- Users open a burette's pump chamber by undoing this part by hand, and close it the same way. It should stand out from the white parts round it.
- It draws a pump frame down onto a PTFE block. The datum is the plane where the two meet; heights run upward.
- Block: an M33 × 1 outside thread from 0 down to −8 mm.
- Frame: a round foot, 31.5 mm across, from 0 to 3 mm. Above it rises a 29 mm sleeve, over which the part is slipped from the top. The frame is keyed and does not turn.
- Height available: −8.5 to +6.9 mm, between fixed covers below and the housing above. Nothing limits it sideways.
- Load: an estimated 4.2 bar at motor stall, acting on up to 25 mm diameter, lifts the frame with 206 N.
- Splashes of dilute acid or alkali, wiping with ethanol, 10 to 30 °C.
- 2,000 a year.

The chamber must open without tools, so the joint is a large ring that a hand can turn. Twenty flutes, 0.6 mm deep, give wet fingers a hold.

An inner lip, 3.5 mm thick, reaches over the frame's foot. Its 29.5 mm hole passes the sleeve, and the ring between 29.5 and 31.5 mm presses on the foot. At stall that is 206 N / 96 mm² = 2.1 MPa, which ABS carries easily.

Below the lip, the M33 × 1 thread reaches down to −8 mm and so uses the block's whole thread. The lip's top is at 6.5 mm. This leaves 0.5 mm to the covers and 0.4 mm to the housing, so the collar tightens on the foot and on nothing else.

The outside is about 37 mm across, with 2 mm of wall over the thread and 1.4 mm under the flutes.

It is injection-moulded on a core that unscrews. ABS is chosen because it takes chrome plating well: 15 µm makes the ring easy to find. Hydrochloric acid attacks chrome, so splashes should be wiped off.

The model, in FreeCAD:

```python
"""Collar."""

from math import radians, tan

import FreeCAD as App
import Part
from FreeCAD import Vector

DRAFT = 1
SPIGOT_D = 33
SLEEVE_D = 29
COLLAR_D, COLLAR_H, COLLAR_LIP, COLLAR_FLUTES = 37, 14.5, 3.5, 20

Z = Vector(0, 0, 1)


def post(d, start, end, draft=DRAFT):
    """A round boss or cored hole along z that narrows from start to end."""
    height = abs(end - start)
    wide, narrow = d / 2, d / 2 - height * tan(radians(draft))
    if start < end:
        return Part.makeCone(wide, narrow, height, Vector(0, 0, start))
    return Part.makeCone(narrow, wide, height, Vector(0, 0, end))


low = COLLAR_LIP - COLLAR_H

# z from the underside of its lip
collar = post(COLLAR_D + 0.3, low, COLLAR_LIP, 0.6)

# The first flute lies on +x, where it removes the seam of the outer cone
flute = post(2.6, COLLAR_LIP, low, 0.6).translated(Vector(COLLAR_D / 2 + 0.7, 0, 0))
collar = collar.cut([flute.rotated(Vector(), Z, i * 360 / COLLAR_FLUTES) for i in range(COLLAR_FLUTES)])

collar = collar.cut(Part.makeCylinder(SPIGOT_D / 2, COLLAR_H, Vector(0, 0, -COLLAR_H)))
collar = collar.cut(post(SLEEVE_D + 0.5, 0, COLLAR_LIP))

# Turn by half a pitch, so that +x falls between two flutes
result = collar.rotated(Vector(), Z, 180 / COLLAR_FLUTES)
Part.show(result)
```
